- Floor of a benchtop oven's cabinet: it carries the chamber, joins the walls and passes the weight to four feet.
- Datum: cabinet's left side, front and underside (x right, y back, z up).
- Side walls' inner faces: x = 1 and 809. Front frame's rear face: y = 1, with side laps back to y = 13. Rear rims cover x 0–20 and 790–810, outer face y = 618.
- The rear cover bears on y = 618; six M4 screws at z = 12.5, x = 42.5 to 767.5.
- M8 feet at x = 79 and 731, y = 28 and 596. Two loaded ovens, stacked, put 2 × 350 = 700 N on each.
- Lower door hinge, underneath: M5 screws at (797, 22), (797, 42), (779, 42).
- Welded onto the floor, inside: three hat-shaped bearers of 1.5 mm sheet, 22.5 high, y = 14–615, at x = 79, 231 and 731; the chamber's rear wall stands on the last two. Under the outer two, a 3 mm plate with an M8 weld nut over each foot. Over the hinge, a 3 mm plate with M5 weld nuts.
- Electrics stand over x = 58–144. They need air from below, but a closed floor under them.
- 1,500 a year; we can't draw deep boxes.

Each foot pushes up with 700 N, and every wall of the cabinet needs a face to join to. I use one 1.5 mm DC01 sheet, punched, folded up on four sides, spot welded into the cabinet and powder coated with it. Against 1 mm sheet it is 1.5³ = 3.4 times as stiff where feet and hinge load it. Alone it would still yield round a foot: over a 13 mm nut, 27 mm from the front wall, the stress is about 3 × 700 × 1.3 × ln(2 × 27 / 6.5) / (2π × 1.5²) = 409 MPa, and DC01 yields at 280 or less. So the foot plates must spread the load and the bearers carry it; the floor mustn't stand on its feet without them.

The walls are 22 mm high, which gives a lap for spot welds and, at the rear, room for clinch nuts 12.5 mm up. The side walls start at y = 14, just behind the front frame's laps. The rear wall runs from x = 20.5 to 789.5, between the rims and flush with them, so the cover lies flat.

Feet pass through 9 mm holes and hinge screws through 5.5 mm ones. Air comes in through 34 slots of 26 × 5 mm at x = 13 to 39, beside the electrics, so the floor beneath them stays shut.

The model, in build123d:

```python
"""Base. x and y are the cabinet's, but z counts from the bench: the cabinet's underside is at z = 26."""

from build123d import *

T = 1
THICK = 1.5
CLINCH = {3: (4.2, 6.3, 1.5), 4: (5.4, 7.9, 2)}  # clinch nuts by thread: hole, body, height
WIDTH, DEPTH, HEIGHT, FOOT = 810, 618, 720, 26
TOP, FLOOR = FOOT + HEIGHT, FOOT + THICK
RIM = 20
LAP = 13
AXIS_Z = 366
COVER_PITCH_X = 145
COVER_ROW = 327.5
STACK_X, STACK_Y = 79, (28, DEPTH - 22)  # feet and stacking buttons
PIVOT_X = 797
PIVOT_Y = -40
HINGE_HOLES = [(0, 62), (0, 82), (-18, 82)]
RIGHT, LEFT, BACK, FRONT, UP, DOWN = (Vector(v) for v in [(1, 0, 0), (-1, 0, 0), (0, 1, 0), (0, -1, 0), (0, 0, 1), (0, 0, -1)])
CUT = Mode.SUBTRACT


def at(way, x, y, z):
    """An upright place whose z axis points that way."""
    return Plane((x, y, z), x_dir=RIGHT if way.Z else UP.cross(way), z_dir=way).location


STACK = [(x, y) for y in STACK_Y for x in (STACK_X, WIDTH - STACK_X)]
COVER_TOP, COVER_LOW = ([at(BACK, WIDTH / 2 + (i - 2.5) * COVER_PITCH_X, DEPTH, AXIS_Z + s * COVER_ROW) for i in range(6)] for s in (1, -1))
HINGE_TOP, HINGE_LOW = ([at(way, PIVOT_X + x, PIVOT_Y + y, z) for x, y in HINGE_HOLES] for way, z in ((UP, TOP), (DOWN, FOOT)))


def block(low, high, mode=Mode.ADD):
    with Locations(low):
        Box(*(Vector(high) - Vector(low)), align=Align.MIN, mode=mode)


def holes(places, d, reach=4):
    with Locations(*places):
        Cylinder(d / 2, 2 * reach, mode=CUT)


def nut_holes(places, d=4):
    holes(places, CLINCH[d][0])


def pierce(place, sketch, reach=2):
    extrude(place * sketch, reach, both=True, mode=CUT)


def slots(length, width, across, up, pitch, upright=False):
    with BuildSketch() as field:
        with GridLocations(*pitch, across, up):
            SlotOverall(length, width, rotation=90 * upright)
    return field.sketch


def flange(start, end, way, height, t=T, past=0):
    """A wall bent that way at an inside radius of t. start to end is its outer corner, with the sheet on the left; its flat runs on past both ends."""
    along = Vector(end) - Vector(start)
    plane = Plane(start, x_dir=way.cross(along), z_dir=along)
    with BuildPart() as wall:
        with BuildSketch(plane):
            with Locations((2 * t, 2 * t)):
                Circle(2 * t)
                Circle(t, mode=CUT)
            Rectangle(2 * t, 2 * t, align=Align.MIN, mode=Mode.INTERSECT)
        extrude(amount=along.length)
        with Locations(plane):
            block((0, 2 * t, -past), (t, height, along.length + past))
    add(wall.part)


left, right, bend, high = T, WIDTH - T, 2 * THICK, 22
with BuildPart() as base:
    block((left + bend, T + bend, FOOT), (right - bend, DEPTH - bend, FLOOR))
    flange((left + bend, T, FOOT), (right - bend, T, FOOT), UP, high, THICK)
    flange((right, LAP + 1, FOOT), (right, DEPTH - bend, FOOT), UP, high, THICK)
    flange((WIDTH - RIM - 0.5, DEPTH, FOOT), (RIM + 0.5, DEPTH, FOOT), UP, high, THICK)
    flange((left, DEPTH - bend, FOOT), (left, LAP + 1, FOOT), UP, high, THICK)
    pierce(Pos(26, DEPTH / 2, FOOT), slots(26, 5, 1, 34, (0, 12)))  # cooling air for the electrics; the floor under them is shut
    holes([(x, y, FOOT) for x, y in STACK], 9)
    holes(HINGE_LOW, 5.5)
    nut_holes(COVER_LOW)

result = base.part
```
